Four windings in series, two of this hand and two reversed, make one phase of a two-phase stepper motor fed with 4.2 A. Each must give at least 80 ampere-turns, and the whole phase may have no more than 0.9 Ω cold.

It sits on a pole in a stack 88 mm long. At both ends the wire turns over a rounded saddle of 2.75 mm radius whose top is 4 mm above the steel. Radially it has the room between 19.65 and 24.95 mm from the motor's axis; sideways it may reach 7 mm from the pole's middle, and above the steel 8 mm. The slot opens to the bore by only 2.3 mm. Both leads must come out at the rear. The winding reaches 120 °C. Yearly quantity: 200,000.

Eighty ampere-turns at 4.2 A means at least 20 turns; I fit 21, which gives 88.

Enamelled copper wire of 0.7 mm, laid at 0.75 mm, puts seven wires side by side in the 5.3 mm of radial room. Four layers reach 5.75 mm from the pole's middle and 7 mm above the steel. The start lead keeps the first lane to itself, so the first layer has six turns and the other three have five each. The wire starts at the rear and ends on a rearward run, so both leads come out there, 2.5 mm behind the stack. With an even number of layers the finish also returns to the yoke side.

A mean turn is about 208 mm, so four coils take 17.5 m: 0.0175 × 17.5 / 0.385 = 0.8 Ω, within the limit.

The wire is wound straight onto the pole by a needle that passes through the 2.3 mm slot mouth; a finished coil could not. The same wire can run on to the next pole, without a splice.

CAD program (build123d, mm):

```python
"""Coil. 21 turns of enamelled wire in four layers; z = 0 is the front of the stack."""

from build123d import *

STACK_L = 88
POLE_W = 5
YOKE_A = 25.2  # centre to the floor of a slot
LINER_T = 0.25
WALL_A = YOKE_A - LINER_T  # the coil lies between the insulator's wall and guard
SADDLE_W = POLE_W + 2 * LINER_T  # it covers the liners' ends
SADDLE_H = 1.25  # it is half round, about this height
WIRE_D = 0.7
WIRE_STEP = 0.75
LAYERS = 4
LANES = 7  # wires side by side between yoke and shoe; the first takes the start lead
TIP_H = 2.5  # behind the stack, where the wire runs on from a coil


def coil_sides(hand=1):
    """Where each straight of the wire lies beside the pole on +x, in winding order. The turns change lane at the front, and layer at the rear."""
    turns = [(0, k, k + 1) for k in range(LANES - 1)]
    for layer in range(1, LAYERS):
        turns += [(layer, k, k - 1) for k in range(LANES - 1, 1, -1)] if layer % 2 else [(layer, k, k + 1) for k in range(1, LANES - 1)]
    return [(WALL_A - (lane + 0.55) * WIRE_STEP, hand * side * (SADDLE_W / 2 + (layer + 0.5) * WIRE_STEP)) for layer, *lanes in turns for lane, side in zip(lanes, (-1, 1))]


sides = [Vector(side) for side in coil_sides()]
front, rear, tip = [Vector(0, 0, z) for z in (-SADDLE_H, STACK_L + SADDLE_H, STACK_L + TIP_H)]
with BuildPart() as coil:
    with BuildLine() as path:
        start = sides[0] + tip
        for k, (here, there) in enumerate(zip(sides, sides[1:])):
            end = rear if k % 2 else front
            straight = Line(start, here + end)
            start = there + end
            TangentArc(straight @ 1, start, tangent=straight % 1)
        Line(start, sides[-1] + tip)
    with BuildSketch(Plane.XY.offset(STACK_L + TIP_H)):
        with Locations(sides[0]):
            Circle(WIRE_D / 2)
    sweep(path=path.wire())

result = coil.part
```
